At the rear, a carrier's cargo frame reaches out beyond the hull, and its last support on each side has to lean back to meet it. This part is the lower half of that support. In mm rearward and up from the vehicle's datum, it stands on a 20 mm square steel foot rail whose top is at 391 and whose end is at 850. It rises from (833, 391) to a knee at (918, 492), where it is welded to an upper post, also 20 mm square, that leans back 8 degrees to (929, 570). A quarter of the 500 kg cargo, 1,226 N, may press straight down there. On the left, a bracket for a stop button is welded to the flat inner faces of both posts at the knee. The yearly number is 100, for outdoor use.

From foot to knee the part leans back 40 degrees. Square tube of 20 mm matches the foot rail and the upper post, and offers the bracket a flat face.

The load stands 96 mm behind the foot. If nothing else steadied the frame, the foot would see 1,226 N × 96 mm = 118 N m. A 2 mm wall then carries about 160 MPa in bending, under the 235 of plain S235, so a dearer grade isn't needed.

Both ends are plain saw cuts. The lower one is at 40 degrees, so the tube stands flat on the rail; its footprint is 26 mm long and ends about 4 mm before the rail does, which leaves room for the weld. The upper one is at 16 degrees, half the change of lean between the posts, so the two cut faces match. The centreline is 132 mm long.

The part in build123d (millimetres):

```python
"""Lower rear post, drawn lying down: x runs along its centreline from the foot, (833, 391) on the vehicle, to the knee; y points forward and up, z across the vehicle."""

import math
from build123d import *

POST = 20
POST_WALL = 2
POST_R = 2.5
FOOT_Z = 371
FOOT_TOP = FOOT_Z + POST
KINK, KINK_UPPER, KINK_LOWER = (918, 492), 8, 40  # the rear posts: knee and leans


def tan(degrees):
    return math.tan(math.radians(degrees))


def outline(points):
    """A polygon; a third number rounds that corner."""
    turning = sum(a[0] * b[1] - b[0] * a[1] for a, b in zip(points, [*points[1:], points[0]]))
    with BuildSketch() as shape:
        Polygon(*[p[:2] for p in (points if turning > 0 else points[::-1])], align=None)
        for x, y, r in (p for p in points if len(p) == 3 and p[2]):
            fillet(shape.vertices().sort_by_distance((x, y, 0))[0], r)
    return shape.sketch


LOWER_POST_L = (KINK[1] - FOOT_TOP) / math.cos(math.radians(KINK_LOWER))
w = POST
h = POST
wall = POST_WALL
r = POST_R
start = 0
end = LOWER_POST_L
mitres = (-KINK_LOWER, (KINK_UPPER - KINK_LOWER) / 2)

with BuildPart() as bar:
    with BuildSketch(Plane.YZ.offset(start - w)):
        RectangleRounded(w, h, r)
        RectangleRounded(w - 2 * wall, h - 2 * wall, r - wall, mode=Mode.SUBTRACT)
    extrude(amount=end - start + 2 * w)
    extrude(outline([(x + way * w * tan(m), way * w) for x, m, ways in zip((start, end), mitres, ((1, -1), (-1, 1))) for way in ways]), h, both=True, mode=Mode.INTERSECT)

result = bar.part
```
